This part closes the lower end of a variable vacuum capacitor and is its fixed terminal, carrying 100 A rms at 13.56 MHz. Heights are from its outer face. A copper can, 88.9 mm outside with an 85.5 mm seat 2.5 mm deep, stands on it at 3 mm. Ten thin copper cups with 44 mm centre holes stack from 5 to 9 mm; three more, with 18 mm holes, stack from 10.5 mm round a 17.97 mm guide whose foot is at 3 mm. All must be concentric, because the electrode gaps are only 0.4 mm. A strap is held by six M5 screws on a 35 mm circle, reaching 6 mm in. One side sees vacuum, the other 1 bar, and can, cups and guide are brazed on near 800 °C. We need 2,000 a year.

Current, heat and a brazed vacuum joint all point to oxygen-free copper. I turn it, with spigot, floor, boss and guide bore cut in one chucking, since any run-out between them comes straight off the 0.4 mm gaps.

The can's spigot is 85.44 mm, 0.06 under its seat for the filler. The boss is 43.97 mm, only 0.03 under the cups' holes, because it centres them.

The boss also gives the strap's screws their depth. The threads are 7.5 mm deep in flat-bottomed holes drilled to 9 mm, which leaves 1.5 mm of copper under the boss's 10.5 mm top. In the 5 mm floor alone they would break into the vacuum.

Taken as a plain 5 mm disc 85.5 mm across, the floor bends under 1 bar to about 9 MPa, low even for annealed copper. A 0.2 mm chamfer at the can's seam takes filler. The outside is silvered after sealing.

The part in CadQuery (millimetres):

```python
"""Base plate. The fixed terminal. Ten cups are stacked round its boss, and three on it."""

import cadquery as cq

BRAZE_GAP = 0.06  # off the diameter of each brazed spigot
GUIDE_GAP = 0.03  # on the diameter of each fit that centres the electrodes
EDGE = 0.3  # broken edges
SEAM = 0.2  # chamfers that take the filler at a seam
SPIGOT_H = 2
CAN_D = 88.9
CAN_SEAT_D = 85.5
BASE_RIM = 3
BOLTS, BOLT_START, BOLT_D, BOLT_PITCH, BOLT_SINK = 6, 30, 5, 0.8, 6
BASE_PCD, BASE_THREAD, BASE_DRILLED = 35, 7.5, 9
BOSS_D, BOSS_H = 44, 10.5  # takes the base's terminal holes and centres the cups round it
GUIDE_D = 18
GUIDE_Z = 3
BASE_H = BASE_RIM + SPIGOT_H


def terminal_holes(circle, thread, drilled):
    """Flat-bottomed, so that they stay clear of the vacuum."""
    drill_r = (BOLT_D - BOLT_PITCH) / 2
    hole = (
        cq.Workplane("XZ")
        .polyline([
            (0, 0),
            (BOLT_SINK / 2, 0),
            (BOLT_D / 2, (BOLT_SINK - BOLT_D) / 2),
            (BOLT_D / 2, thread),
            (drill_r, thread),
            (drill_r, drilled),
            (0, drilled),
        ])
        .close()
        .revolve(360, (0, 0), (0, 1))
        .val()
    )
    return (
        cq.Workplane("XY")
        .polarArray(circle / 2, BOLT_START, 360, BOLTS)
        .eachpoint(lambda loc: hole.moved(loc))
    )


base = (
    cq.Workplane("XY")
    .circle(CAN_D / 2).extrude(BASE_RIM)
    .faces("<Z").edges().chamfer(EDGE)
    .faces(">Z").edges().chamfer(SEAM)
    .faces(">Z").workplane()
    .circle((CAN_SEAT_D - BRAZE_GAP) / 2).extrude(SPIGOT_H)
    .faces(">Z").workplane()
    .circle((BOSS_D - GUIDE_GAP) / 2).extrude(BOSS_H - BASE_H)
    .faces(">Z").edges().chamfer(EDGE)
    .faces(">Z").workplane()
    .hole(GUIDE_D, BOSS_H - GUIDE_Z)
    .cut(terminal_holes(BASE_PCD, BASE_THREAD, BASE_DRILLED))
)

result = base
```
